- Supports the free end of a lead screw in a channel-shaped slide and closes that end.
- Datum: the channel's end face, on its centre line, at its underside; heights from there.
- Channel: 39 mm inside, floor top at 3, side holes for M4 at height 10, 10 mm in from the end.
- Cover: underside at 39, M3 holes 10 mm in, at ±14.5.
- End plate: 3 mm, on the end face, M4 holes at ±14.5, height 19.
- Screw: 10 mm diameter, axis at height 27, with a pressed-on bearing 19 across and 6 wide. The screw's other end is fixed.
- The stainless screw and aluminium channel are up to 595 mm long and see −10 to 50 °C. Lengths also vary by some tenths.
- Small radial load. Outdoors.
- 20 a year.

The screw is fixed at its other end, so this bearing must slide. Over 60 K the channel grows 595 × 0.000006 × 60 = 0.2 mm more than the screw, and tolerances add some tenths. The seat is 8 mm deep for a 6 mm bearing, which gives 1 mm each way between the seat's floor and the end plate.

A seat of plain 19.00 mm can grip the 19 mm ring and stop it from sliding. The seat is therefore bored to 19 G7, which is 19.007 to 19.028 mm, and the program draws it at the middle, 19.018 mm. From 20 °C down to −10 °C the aluminium closes on the steel ring by 19 × 0.000011 × 30 = 0.006 mm, so even the tightest seat stays free.

Behind the seat a 14 mm bore lets the 10 mm screw through and leaves a shoulder for the outer ring.

The block is milled from 6061-T6. It is 38.8 mm wide, 0.2 less than the channel, and 36 mm high, so the cover lies flat on it. It is 20 mm long, which puts the side and top threads at its middle.

Six threads join channel, cover and end plate to this one piece. They enter from the sides, the top and the end at different places and do not meet. The end threads keep 5 mm of metal to the bearing seat.

The part in CadQuery (millimetres):

```python
"""Tail block."""

import cadquery as cq

PITCH = {3: 0.5, 4: 0.7, 5: 0.8, 6: 1.0, 8: 1.25}
CHANNEL_WIDTH = 45
CHANNEL_WALL = 3
SCREW_W = 27
SCREW_BEARING = (6, 19, 6)
SCREW_FLOAT = 1
BLOCK_LENGTH, BLOCK_TOP, BLOCK_HOLES, BLOCK_END_W, BLOCK_SIDE_W, BLOCK_THROAT = 20, 39, 29, 19, 10, 14
DOWN, AFT = (0, 0, -1), (-1, 0, 0)
SIDES = (-1, 1)


def turned(profile, point, along):
    """An outline of (radius, height) turned about an axis from the point."""
    solid = cq.Workplane("XZ").polyline(profile).close().revolve(360, (0, 0), (0, 1)).val()
    return solid.moved(cq.Plane(origin=point, normal=along).location)


def tapped(body, d, points, along, depth):
    """Blind threads; the tap drill goes three pitches further and ends in its point."""
    core, end = (d - PITCH[d]) / 2, depth + 3 * PITCH[d]
    profile = [(0, 0), (d / 2, 0), (d / 2, depth), (core, depth), (core, end), (0, end + 0.6 * core)]
    for point in points:
        body = body.cut(turned(profile, point, along))
    return body


def span(size, middle=0):
    return middle - size / 2, middle + size / 2


BLOCK_WIDTH = CHANNEL_WIDTH - 2 * CHANNEL_WALL - 0.2
TAIL_SEAT = SCREW_BEARING[2] + 2 * SCREW_FLOAT
seat = TAIL_SEAT

d, middle = SCREW_BEARING[1] + 0.018, -BLOCK_LENGTH / 2  # the seat is bored 19 G7, so that the bearing slides
part = (
    cq.Workplane("XY", origin=(middle, 0, CHANNEL_WALL))
    .box(BLOCK_LENGTH, BLOCK_WIDTH, BLOCK_TOP - CHANNEL_WALL, centered=(True, True, False))
)
part = part.cut(turned(
    [(0, 0), (d / 2 + 0.4, 0), (d / 2, 0.4), (d / 2, seat), (BLOCK_THROAT / 2, seat), (BLOCK_THROAT / 2, BLOCK_LENGTH), (0, BLOCK_LENGTH)],
    (0, 0, SCREW_W), AFT))
part = tapped(part, 4, [(0, v, BLOCK_END_W) for v in span(BLOCK_HOLES)], AFT, 11)
part = tapped(part, 3, [(middle, v, BLOCK_TOP) for v in span(BLOCK_HOLES)], DOWN, 7)
for s in SIDES:
    part = tapped(part, 4, [(middle, s * BLOCK_WIDTH / 2, BLOCK_SIDE_W)], (0, -s, 0), 9)

result = part
```
